Needed: 900 covers a year, each closing one arm motor of a picking robot to IP54. Datum: the motor's axis, x outward, y up, depth measured from the cover's joint face.

- Joint face: a 3 mm gland plate, cut to the cover's outline, with a foam gasket on it that is squeezed to 1.2. The plate lies on a bracket 154 wide at y 72 and 124 wide at y −70. M4 screws at (±68, 60) and (±54.5, −65), driven from the far end.
- Each screw runs in a steel bush, 6.1 across, which is pressed into the cover. The bush's collar stops 3 from the cover's joint face.
- The robot's base plate lies over the joint at y 71.4.
- Inside: a motor 80 square to depth 198, then an encoder 62 across to depth 228.
- Power plug 22 across at x −56, depth 79 to 131. Encoder plug 15 across, at depth 212, reaching out to x −91.
- Leads enter the joint face at (−90, 0) and (−126, 0), with nuts 30 across flats. The second lead runs at x −126 to depth 212.
- The cover is seen by everyone in the hall and is wiped down.

At 900 a year a mould pays, and ABS gives a smooth, wipeable shell. The leads and plugs stand far out on one side only. I therefore add a gabled bulge there, rather than make the whole cover wide or add a second cover with its own seal.

The shell is 247 mm long with 3 mm walls, and clears the encoder's end by 16 mm. It narrows from 153 mm at the rim to 124 mm at the end. That taper follows the motor and lets the cover leave the mould, which parts at the rim.

The screws lie inside the rim's outline, so four scoops run along the corners to give a driver a straight way in. They leave 3 mm of flange for the bushes.

The gate sits on a 14 mm wide tab on top of the rim. Its cut mark is hidden under the base plate and stays clear of the sealing face.

The part in CadQuery (millimetres):

```python
"""Drive cover. The origin is on the motor's axis in the cover's joint face; x points outward, y up, and depth runs toward -z."""

import math
import cadquery as cq

BUSH_D = 6
COVER_L, COVER_CORNER_R, COVER_END_R = 247, 5, 4.5
COVER_WALL = 3
COVER_FLANGE_T = 3
GATE_TAB = (14, 0.6, 1.6)  # width, stand-off and height: the gate is cut off on this tab under the base plate, clear of the gasket
COVER_ROOT = [(76.5, 66), (0, 70), (-76.5, 66), (-62, -70), (0, -76), (62, -70)]  # corner, crown, corner; above, then below
COVER_END = [(52, 52), (-8, 58), (-72, 43), (-59.5, -53), (-7, -63), (45, -52)]
COVER_SCREWS = [(68, 60), (-68, 60), (-54.5, -65), (54.5, -65)]
COVER_SCOOPS = [((61, 54), (52.5, 50.5)), ((-61, 54), (-58, 50.5)), ((-49, -60.5), (-46.5, -58.2)), ((49, -54), (45.5, -51))]  # corner at the root, at the end
SCOOP_R = 2.5
BULGE_ROOT, BULGE_END = (40, -144, 38, -157), (37.5, -139, 35.5, -152)  # half height at the wall, eaves x, eaves half height, ridge x
BULGE_FROM, BULGE_RISE, BULGE_R = -40, 6, 4.5
BULGE_HIP = ((-65, 0, -240), (-152, 0, -235), (-139, 36, -228))  # three points of the upper end facet


def cover_section(points, inset=0):
    """Two arched faces between two slanted ones."""
    a, top, b, c, bottom, d = [(x - math.copysign(inset, x) * (k % 3 != 1), y - math.copysign(inset, y)) for k, (x, y) in enumerate(points)]
    return (
        cq.Sketch()
        .arc(a, top, b)
        .segment(b, c)
        .arc(c, bottom, d)
        .segment(d, a)
        .assemble()
        .vertices()
        .fillet(COVER_CORNER_R - inset if inset < COVER_CORNER_R else 1)
        .reset()
    )


def bulge_section(sizes, inset=0):
    wall, eaves_x, eaves, ridge = sizes
    half = [(BULGE_FROM, wall - inset), (eaves_x + 0.7 * inset, eaves - inset)]
    points = [*half, (ridge + 1.06 * inset, 0), *[(x, -y) for x, y in half[::-1]], half[0]]
    return (
        cq.Sketch()
        .polygon([(x, BULGE_RISE + y) for x, y in points])
        .vertices("not >X")
        .fillet(max(BULGE_R - inset, 1))
        .reset()
    )


def scoop_section(corner, inset=0):
    """The room that a driver needs at one corner screw."""
    sx, sy, size = math.copysign(1, corner[0]), math.copysign(1, corner[1]), 44
    return (
        cq.Sketch()
        .push([(corner[0] + sx * (size / 2 - inset), corner[1] + sy * (size / 2 - inset))])
        .rect(size, size)
        .reset()
        .vertices()
        .fillet(SCOOP_R + inset)
        .reset()
    )


def lofted(root, end, z0, z1):
    return (
        cq.Workplane("XY")
        .placeSketch(root.moved(cq.Location((0, 0, z0))), end.moved(cq.Location((0, 0, z1))))
        .loft(ruled=True)
    )


def cover_body(inset=0):
    """The cover's outside; with its wall as inset, the room in it."""
    bulge = lofted(bulge_section(BULGE_ROOT, inset), bulge_section(BULGE_END, inset), 0, inset + 4 - COVER_L)
    for s in (-1, 1):
        a, b, c = (cq.Vector(x, BULGE_RISE + s * y, z + inset) for x, y, z in BULGE_HIP)
        hip = cq.Plane(a, b - a, (b - a).cross(c - a) * -s)
        bulge = bulge.cut(cq.Workplane(hip).rect(600, 600).extrude(-100))

    body = (
        lofted(cover_section(COVER_ROOT, inset), cover_section(COVER_END, inset), 0, inset - COVER_L)
        .faces("<Z")
        .edges()
        .fillet(COVER_END_R - inset)
    )
    for root, end in COVER_SCOOPS:
        body = body.cut(lofted(scoop_section(root, inset), scoop_section(end, inset), 0 if inset else -COVER_FLANGE_T, -COVER_L))
    return body.union(bulge)


GATE_Y = COVER_ROOT[1][1] + GATE_TAB[1]


def gate_tab():
    return cq.Workplane("XY", origin=(0, GATE_Y - COVER_WALL / 2, -GATE_TAB[2] / 2)).box(GATE_TAB[0], COVER_WALL, GATE_TAB[2])


cover = (
    cover_body()
    .union(gate_tab())
    .cut(cover_body(COVER_WALL))
    .cut(cq.Workplane("XY").pushPoints(COVER_SCREWS).circle(BUSH_D / 2).extrude(-COVER_FLANGE_T))
)

result = cover
```
